A clear tube covers the moving rear half of a needle injector. Its open end needs a cover that lets the lines through. The tube's end is the datum.

- Tube: bore 54 mm, outside 60 mm.
- On the axis runs a 12 mm rod. It stands up to 15.5 mm out of the tube and draws 127 mm forward from there. Two lines, 4 mm and 2.5 mm in a 4 mm sleeve, leave its end.
- A 4 mm air line leaves the tube 9 mm above the axis and moves 57 mm with its fitting.
- A 4 mm fibre sheath, whose fibres watch the moving parts in the tube, has to be held at 11.5 mm above the axis and 4.5 mm aside. Only the cover is there to hold it.
- Only the drag of the hoses loads it, a few newtons.
- The injector lies under a sterile drape, in an MRI scanner: smooth outside, no metal.
- Two a year.

One slot serves the rod and all the lines. It is 15 mm wide, so the 12 mm rod passes with 1.5 mm each side when it stands out of the tube. It is 34 mm high, which takes in the air line and the sheath above the axis. Separate holes would trap lines that have to slide and bow. The sheath must not slide, though, and the slot alone doesn't hold it: its round end clears the sheath by 0.6 mm. So the sheath is bonded to the slot's edge at its place, with an epoxy that fills this gap.

The load is slight, so the cap is held by a bonded spigot alone: 6 mm long, with 0.04 mm of play in the 54 mm bore for the adhesive. Its end has a small lead-in.

The cap is turned from PPSU from both ends, and the slot is milled. It is hollow inside, with an end wall of 6 mm. Outside it is 62 mm across, so it covers the tube's edge, and a 3 mm round keeps the drape from catching on the rear edge. The front edge stands 1 mm proud of the tube, and lines slide on the slot's edges. Left square, these edges could catch the drape and chafe the lines, so they are rounded by 0.8 mm. At the front that stays within the 1 mm, and the tube's end keeps its full seat.

The part in CadQuery (millimetres):

```python
"""End cap."""

import cadquery as cq

BOND = 0.04
LEAD_IN = 0.4
CASE_BORE = 54
CASE_S = 186
END_CAP_D = 62
END_CAP_S = 197
END_CAP_T = 6
END_CAP_EDGE_R = 0.8  # front edge and slot: spares the drape and the lines
END_SLOT = (34, 15)  # the fibre sheath is bonded to its edge

r, spigot, length = END_CAP_D / 2, CASE_BORE / 2 - BOND / 2, END_CAP_S - CASE_S

cap = (
    cq.Workplane("XZ")
    .moveTo(0, -length)
    .lineTo(r - 3, -length)
    .tangentArcPoint((r, 3 - length), relative=False)
    .lineTo(r, -END_CAP_EDGE_R)
    .tangentArcPoint((r - END_CAP_EDGE_R, 0), relative=False)
    .lineTo(spigot, 0)
    .lineTo(spigot, 6 - LEAD_IN)
    .lineTo(spigot - LEAD_IN, 6)
    .lineTo(spigot - 3, 6)
    .lineTo(spigot - 3, END_CAP_T - length)
    .lineTo(0, END_CAP_T - length)
    .close()
    .revolve(360, (0, 0), (0, 1))
)
cap = cap.cut(cq.Workplane("XY").slot2D(*END_SLOT, angle=90).extrude(-length))

slot_box = cq.selectors.BoxSelector(
    (-END_SLOT[1] / 2 - 1, -END_SLOT[0] / 2 - 1, -length - 1),
    (END_SLOT[1] / 2 + 1, END_SLOT[0] / 2 + 1, END_CAP_T - length + 1),
    boundingbox=True,
)
cap = cap.edges(slot_box - cq.selectors.ParallelDirSelector(cq.Vector(0, 0, 1))).fillet(END_CAP_EDGE_R)

result = cap
```
